The cap closes the robot's top, frames its door and holds the touch screen. Datum: robot axis, z from the floor, front −y.

- Shells: 207 mm outer radius, 3 mm thick, ending at a seam through z = 858 on the axis that rises 13° rearward. Beside the door the cap continues down to z = 603. At each side a rear-shell tongue, 3.2 mm high with its underside at z = 858, crosses the seam from y = −8 to 44.
- Door: turns about the axis; outer radius 201.5 at z = 590, 199 at 857, then a shoulder to z = 877 at radius 134.
- Steel plate, top at z = 887: bears at (±110, −55) and (±98, 15). M4 screws with 40 mm spacers come up at (±148, 70) and (±90, 160).
- Screen: glass 156 × 102, body 166 × 112 × 6, tilted 18° to the front, in a flush D-shaped surround 270 wide and 1.5 thick that must come out for repair.

Someone leans on it with 200 N at y = 100. 3,000 yearly.

At 3,000 a year a mould pays, because one ABS shot gives the dome, door jambs, screen seat and bosses. The wall is 3 mm, and up to 4.4 mm along the jambs and the seam, where the lip grows out of it.

The load at y = 100 lies between four bosses, cored for M4 inserts, which end at z = 927 on top of the spacers. If two took all 200 N, each would see 100 / 44 mm² = 2.3 MPa. The flat 3 mm roof between them works far harder. Taken as a disc of 90 mm radius, held up at its rim and pressed by a palm of 40 mm radius, it bends with 200 / 4π × (1.35 ln(90 / 40) + 0.97) = 33 N mm per mm, or 6 × 33 / 3² = 22 MPa, about half of what ABS yields at. The screen's opening makes this a rough figure, so the first moulding is to be loaded with 200 N there. In front, four hollow legs with 1.8 mm walls round a 9 mm bore stand on the steel plate.

At the seam a lip 1.2 mm thick reaches 6 mm down behind the shells with 0.2 mm of play, so the shells hold the long jambs in line. It is cut away where the rear shell's tongues enter. The door gets a 2 mm running gap.

The top slopes 18° and is recessed 1.5 mm for the surround. The display's body lies on a ledge 2.5 mm thick, open in the middle. A 12 mm hole under the surround lets a rod push it out from inside.

The model, in CadQuery:

```python
"""Top cap."""

import math
import cadquery as cq

WALL = 3  # moulded shells
ROOT_R = WALL / 4
FLOOR_T = 9.53  # 3/8 inch
DECK = 3.04  # 11 gauge
SEAM = 0.5
DRAFT = 1
CASTER_H, PILLAR_L, SPACER_L, POST_L = 95, 104.3, 36, 315
FLOOR_TOP = CASTER_H + FLOOR_T
BASE_DECK_Z = FLOOR_TOP + PILLAR_L
BASE_DECK_TOP = BASE_DECK_Z + DECK
UPPER_DECK_Z = BASE_DECK_TOP + SPACER_L
UPPER_DECK_TOP = UPPER_DECK_Z + DECK
SHELF_Z = UPPER_DECK_TOP + POST_L
SHELF_TOP = SHELF_Z + DECK
HEAD_Z = SHELF_TOP + POST_L
HEAD_TOP = HEAD_Z + DECK
WELL_D, WELL_WALL, WELL_FLOOR = 9, 1.8, 3
BODY = [(240, 238), (220, 352), (214, 460), (206, 920)]
TAPER = (BODY[2][0] - BODY[3][0]) / (BODY[3][1] - BODY[2][1])
SILL_Z = 603
SCOOP = [(-247, 290), (-224, 338), (-207, 390), (-189, 442), (-173, 505), (-154, SILL_Z)]
FACE_LEAN, BROW_R, JAMB = 3.5, 22, 6
SEAM_Z, SEAM_SLOPE, SEAM_R = 858, 13, 42
BOSS_D, INSERT_D, INSERT_L = 9, 5, 8
TONGUE_L = 8
TONGUE_ROOT = 44
CAP_TONGUE_H = 3.2
DOME = [*[(z, *[BODY[2][0] - TAPER * (z - BODY[2][1])] * 2, -0.8) for z in (560, 630, 700, 770, 825)],
        (860, 206.5, 207, -0.8), (880, 201, 204.5, -2.5), (900, 189, 200, -7), (920, 171, 192, -14), (940, 146, 180, -24), (958, 115, 164, -36)]
TOP_Z, TOP_SLOPE, RIDGE_R = 936, 18, 7
SURROUND = [(133, -119), (135, -60), (112, 30), (62, 75), (0, 86)]  # half of the black D, in the top face
SURROUND_T, SURROUND_R = 1.5, 12
SCREEN, SCREEN_V = (156, 102), -29
DISPLAY = (166, 112, 6)
LEDGE = 2.5
NOTCH_D, NOTCH_V = 12, -100
LAP, LAP_T, LAP_PLAY = 6, 1.2, 0.2  # the cap's lip behind the shells
CAP_LEGS = [(s * x, y) for x, y in ((110, -55), (98, 15)) for s in (-1, 1)]  # they rest on the head plate
CAP_SCREWS, CAP_STANDOFF = [(s * x, y) for x, y in ((148, 70), (90, 160)) for s in (-1, 1)], 40  # driven from below, with the rear shell off
DOOR_Z = 590
DOOR_R = 201.5
DOOR_TOP_R = 199
SHOULDER_Z, SHOULDER_R, CROWN_Z, CROWN_R = 857, 32, 877, 134
DOOR_LIP_R = 112
DOOR_GAP = 2


def tan(degrees):
    return math.tan(math.radians(degrees))


def sloped(height, degrees):
    """A plane that rises toward the back."""
    return cq.Plane(origin=(0, 0, height), xDir=(1, 0, 0), normal=(0, -tan(degrees), 1))


TOP = sloped(TOP_Z, TOP_SLOPE)
NOTCH_AT = TOP.toWorldCoords((0, NOTCH_V, -SURROUND_T - WALL))
FAR = 320  # past every face of the robot


def upright(y):
    """A large rectangle across the robot that looks toward the front."""
    return cq.Workplane("XZ", origin=(0, y, 0)).rect(2 * FAR, 8 * FAR)


def rounded(plane, start, corner, end, radius):
    """A path from start to end with its corner rounded."""
    a, b, c = (cq.Vector(*p) for p in (start, corner, end))
    u, v = (a - b).normalized(), (c - b).normalized()
    reach = radius / math.tan(u.getAngle(v) / 2)
    first, last = b + u * reach, b + v * reach
    return (
        cq.Workplane(plane)
        .moveTo(*start)
        .lineTo(first.x, first.y)
        .tangentArcPoint((last.x, last.y), relative=False)
        .lineTo(*end)
    )


def turned(inset=0, past=100):
    """The body's solid of revolution, inset from its face and run on past its ends."""
    rows = [(r - inset, z) for r, z in BODY]
    (r0, z0), (r1, z1) = rows[0], rows[-1]
    return (
        cq.Workplane("XZ")
        .moveTo(*rows[3])
        .lineTo(*rows[2])
        .tangentArcPoint(rows[1], relative=False)
        .tangentArcPoint(rows[0], relative=False)
        .lineTo(r0, z0 - past)
        .lineTo(0, z0 - past)
        .lineTo(0, z1 + past)
        .lineTo(r1, z1 + past)
        .close()
        .revolve(360, (0, 0, 0), (0, 1, 0))
    )


def face_y(z, inset=0):
    """The leaning face of the door jambs and the brow."""
    return SCOOP[-1][0] + inset + (z - SILL_Z) * tan(FACE_LEAN)


def face_meets(height, slope, inset):
    """y and z where that face meets a plane that rises toward the back."""
    y = face_y(height, inset) / (1 - tan(slope) * tan(FACE_LEAN))
    return y, height + y * tan(slope)


def under_seam(rise=0):
    """All that lies under the shells' upper edge: the sill, the jambs' seam and the cap's seam."""
    sill, back = SILL_Z + rise, (FAR, SEAM_Z + rise + FAR * tan(SEAM_SLOPE))
    foot = (face_y(sill, JAMB - rise), sill)
    return (
        rounded("YZ", foot, face_meets(SEAM_Z + rise, SEAM_SLOPE, JAMB - rise), back, SEAM_R + rise)
        .lineTo(FAR, 0)
        .lineTo(-FAR, 0)
        .lineTo(-FAR, sill)
        .close()
        .extrude(FAR, both=True)
    )


def head(inset=0):
    """The cap's dome, cut by the sloping top, the brow and the jambs' face."""
    top = TOP_Z - inset * math.hypot(1, tan(TOP_SLOPE))
    foot, back = (face_y(DOOR_Z, inset), DOOR_Z), (FAR, top + FAR * tan(TOP_SLOPE))
    sections = []
    for k, (z, half_width, half_depth, y) in enumerate(DOME):
        below, above = DOME[max(k - 1, 0)], DOME[min(k + 1, len(DOME) - 1)]
        side, depth, shift = ((above[i] - below[i]) / (above[0] - below[0]) for i in (1, 2, 3))
        rear, front = (inset * math.hypot(1, depth + s * shift) for s in (1, -1))
        plane = sloped(z, SEAM_SLOPE)
        sections.append(
            cq.Wire.makeEllipse(
                (half_depth - (rear + front) / 2) / plane.zDir.z,
                half_width - inset * math.hypot(1, side),
                plane.toWorldCoords((0, y - (rear - front) / 2, 0)),
                plane.zDir,
                plane.yDir * -1,
            )
        )
    profile = (
        rounded("YZ", foot, face_meets(top, TOP_SLOPE, inset), back, BROW_R - inset)
        .lineTo(FAR, SILL_Z + 60)
        .close()
        .extrude(FAR, both=True)
    )
    body = cq.Workplane(obj=cq.Solid.makeLoft(sections)).intersect(profile)
    if not inset:
        flank = max(body.faces().vals(), key=lambda f: f.Area())
        ridge = [e for e in flank.Edges() if e.BoundingBox().zmax > SILL_Z + 100]
        body = body.newObject(ridge).fillet(RIDGE_R)
    return body


def drum(grow=0, past=10):
    """The room that the door sweeps, grown or shrunk."""
    foot = (DOOR_R + grow + past * (DOOR_R - DOOR_TOP_R) / (SHOULDER_Z - DOOR_Z), DOOR_Z - past)
    return (
        rounded("YZ", foot, (DOOR_TOP_R + grow, SHOULDER_Z + 0.8 * grow), (CROWN_R, CROWN_Z + grow), SHOULDER_R + grow)
        .lineTo(0, CROWN_Z + grow)
        .lineTo(0, foot[1])
        .close()
        .revolve(360, (0, 0, 0), (0, 1, 0))
    )


def surround_outline(size=1):
    half = [(size * x, size * v) for x, v in SURROUND]
    return (
        cq.Workplane("XY")
        .spline([(-x, v) for x, v in half] + half[-2::-1])
        .close()
        .extrude(10)
        .edges("|Z")
        .fillet(SURROUND_R)
        .faces("<Z")
        .val()
        .outerWire()
    )


def surround_block(depth, size, height):
    """The surround's outline on a plane under the top face, extruded straight up."""
    outline = surround_outline(size).moved(TOP.location * cq.Location((0, 0, -depth)))
    return cq.Workplane(obj=cq.Solid.extrudeLinear(outline, [], cq.Vector(0, 0, height)))


def cones(points, z, radius, top_radius, length):
    """An upright cone at each point."""
    return cq.Workplane(
        obj=cq.Compound.makeCompound(
            [cq.Solid.makeCone(radius, top_radius, length, cq.Vector(x, y, z)) for x, y in points]
        )
    )


def flared(points, z, diameter, length):
    """Bosses, wells or core pins that widen by the draft from z."""
    return cones(points, z, diameter / 2, diameter / 2 + length * tan(DRAFT), length)


def rooted(part, shapes, points, z):
    """Adds bosses to the part and rounds their roots."""
    part = part.union(shapes)
    roots = []
    for x, y in points:
        around = cq.selectors.BoxSelector((x - 9, y - 9, z + 1), (x + 9, y + 9, z + 70), boundingbox=True)
        roots += part.edges(around).vals()
    return part.newObject(roots).fillet(ROOT_R)


def wells(part, points, z, within, depth):
    """Sinks a well from the outside of the part down to each seat."""
    part = rooted(part, flared(points, z, WELL_D + 2 * WELL_WALL, depth).intersect(within), points, z)
    return part.cut(flared(points, z + WELL_FLOOR, WELL_D, depth))


def insert_bosses(part, points, z, within, room, depth):
    """Raises a boss for an M4 insert from the inside of the part up to each seat, and cores it down to the wall."""
    taper = depth * tan(0.6)
    bosses = cones(points, z, BOSS_D / 2, BOSS_D / 2 + taper, depth).intersect(within)
    part = rooted(part, bosses, points, z)
    part = part.cut(cq.Workplane("XY", origin=(0, 0, z)).pushPoints(points).circle(INSERT_D / 2).extrude(INSERT_L))
    return part.cut(cones(points, z + INSERT_L, INSERT_D / 2, INSERT_D / 2 - taper, depth).intersect(room))


def inside_seam(z):
    """x of the shells' inner face at their seam."""
    return BODY[2][0] - WALL - TAPER * (z - BODY[2][1])


def cap_lip():
    """It backs the shells' upper edges, and they hold the jambs by it."""
    return (
        turned(WALL + LAP_PLAY)
        .cut(turned(WALL + LAP_PLAY + LAP_T))
        .intersect(under_seam(SEAM))
        .cut(under_seam(-LAP))
        .cut(upright(face_y(SILL_Z, WALL + LAP_PLAY)).extrude(2 * FAR))
    )


def screen_pocket(depth, width, length, height, shift=0):
    """A drafted block that stands upright on a plane under the top face."""
    sections = [
        cq.Sketch()
        .rect(width + 2 * flare, length + 2 * flare)
        .vertices()
        .fillet(2 + flare)
        .reset()
        .moved(cq.Location((0, SCREEN_V + shift + rise * TOP.yDir.z, rise * TOP.zDir.z - depth)))
        for rise, flare in ((0, 0), (height, height * tan(DRAFT)))
    ]
    return cq.Workplane(TOP).placeSketch(*sections).loft()


def tongue_pockets():
    """The room in the cap for the rear shell's top tongues."""
    width, length = 2 * (inside_seam(SEAM_Z) + SEAM), TONGUE_ROOT + TONGUE_L + 2
    flare = 3 * LAP * tan(DRAFT)
    return (
        cq.Workplane("XY", origin=(0, (TONGUE_ROOT - TONGUE_L) / 2, SEAM_Z + CAP_TONGUE_H + 1))
        .rect(width, length)
        .workplane(offset=-3 * LAP)
        .rect(width + 2 * flare, length + 2 * flare)
        .loft()
    )


def cap_room():
    """The hollow of the cap, with its ridge rounded."""
    room = head(WALL).intersect(turned(WALL + LAP_PLAY + LAP_T))
    kinds = ("BSPLINE", "CONE")
    flanks = room.faces().filter(lambda f: f.geomType() in kinds).edges().vals()
    return (
        room.faces()
        .filter(lambda f: f.geomType() not in kinds)
        .edges()
        .filter(lambda e: e.BoundingBox().zmax > SILL_Z + 100 and any(e.isSame(other) for other in flanks))
        .fillet(RIDGE_R - WALL)
    )


def cap_moulding():
    seat = SURROUND_T + DISPLAY[2]
    within = head(WALL - 0.5)
    cap = (
        head()
        .cut(cap_room())
        .cut(under_seam(SEAM))
        .union(cap_lip())
        .cut(tongue_pockets())
        .cut(drum(DOOR_GAP).intersect(upright(-DOOR_LIP_R).extrude(2 * FAR)))
        .union(surround_block(SURROUND_T + WALL, 1.03, SURROUND_T + 0.5))
    )
    cap = wells(cap, CAP_LEGS, HEAD_TOP, within, 70)
    cap = insert_bosses(cap, CAP_SCREWS, HEAD_TOP + CAP_STANDOFF, within, head(WALL + 0.3), 50)
    return (
        cap.cut(surround_block(SURROUND_T, 1.006, 5))
        .union(screen_pocket(seat + LEDGE, DISPLAY[0] + 6, DISPLAY[1] + 8.5, 7, -1.8))  # the display lies on a ledge
        .cut(screen_pocket(seat, DISPLAY[0] + 1.5, DISPLAY[1] + 3.5, 12, -1))
        .cut(screen_pocket(seat + WALL, *SCREEN, 5))
    )


# a notch to push the surround out by
notch = cq.Workplane("XY", origin=NOTCH_AT.toTuple()).cylinder(16, NOTCH_D / 2)

result = cap_moulding().cut(notch)
```
